A shelf over a generator carries a full fuel tank of 30 kg, an oil filter of 6.5 kg and a switch box of 2.2 kg on a shaking vehicle. Take x from the front legs and y from the machine's middle. Legs 60 mm square end under the shelf at x 0 and 440, y -240. Two more pass up beside it at the same x, y 240. The tank's feet have M8 holes at x 90 and 320, y -245 and 125; the filter's are at x 500, y -245 and -95; the box's are at x 119 and 291, y 162. All feet are 6 mm thick. Below, the generator leaves no room for a hand. Five are needed a year.

No hand fits underneath, so every screw has to go in from above and find its thread in the shelf itself. That sets the thickness: 8 mm of S235 gives an M8 screw one diameter of thread. The plate is laser-cut, and its eight holes are drilled and tapped.

It measures 565 x 490 mm. One long edge rests on the two short legs. The other stops at y 210, against the inner faces of the tall legs, and is welded there. Behind the rear legs it runs on for 55 mm to carry the filter's foot.

With bumps of 3 g the load is 39 x 9.81 x 3 = 1.15 kN. Taken at mid-span over the 420 mm between the legs, it bends the plate with about 20 MPa, so the shelf needs no ribs. The corners are rounded to 8 mm.

The part in FreeCAD (millimetres):

```python
"""Tank shelf. The front legs stand at x -1400 here, so add 1400 to get the brief's x; y 0 is the machine's middle, and the shelf's underside lies on z 0."""

import FreeCAD as App
import Part
from FreeCAD import Vector


def grid(xs, ys, z=0):
    """Places in rows and columns."""
    return [Vector(x, y, z) for x in xs for y in ys]


def on(frame, places):
    """The places, moved to the frame."""
    return [frame + p for p in places]


def both(size):
    return (-size, size)


RAIL_Y = 240
STAND_POST = (60, 60, 6, 9)
HOOD_END = -885
STAND_XS = (-1400, -960)
TANK_SHELF_T = 8
FUEL_TANK, FUEL_TANK_SCREWS = Vector(-1195, -60, TANK_SHELF_T), grid(both(115), both(185), 6)
OIL_FILTER, OIL_FILTER_SCREWS = Vector(-920, -170, TANK_SHELF_T), grid([20], both(75), 6)
CHANGEOVER, CHANGEOVER_SCREWS = Vector(-1195, 162, TANK_SHELF_T), grid(both(86), [0], 6)  # the switch box, beside the tank toward the tall legs


def block(x0, x1, y0, y1, z0, z1, r):
    """Feature: a block whose upright edges have radius r."""
    box = Part.makeBox(x1 - x0, y1 - y0, z1 - z0, Vector(x0, y0, z0))
    upright = [e for e in box.Edges if e.BoundBox.ZLength > (z1 - z0) / 2]
    return box.makeFillet(r, upright)


def holes(d, depth, screws):
    """Feature: a hole under each screw, down to depth below its head."""
    return [Part.makeCylinder(d / 2, depth, screw, Vector(0, 0, -1)) for screw in screws]


def make_tank_shelf():
    part = block(STAND_XS[0] - 40, HOOD_END + 10, -RAIL_Y - 40, RAIL_Y - STAND_POST[1] / 2, 0, TANK_SHELF_T, 8)
    screws = on(FUEL_TANK, FUEL_TANK_SCREWS) + on(OIL_FILTER, OIL_FILTER_SCREWS) + on(CHANGEOVER, CHANGEOVER_SCREWS)
    return part.cut(holes(8, 6 + TANK_SHELF_T, screws))


result = make_tank_shelf()
Part.show(result)
```
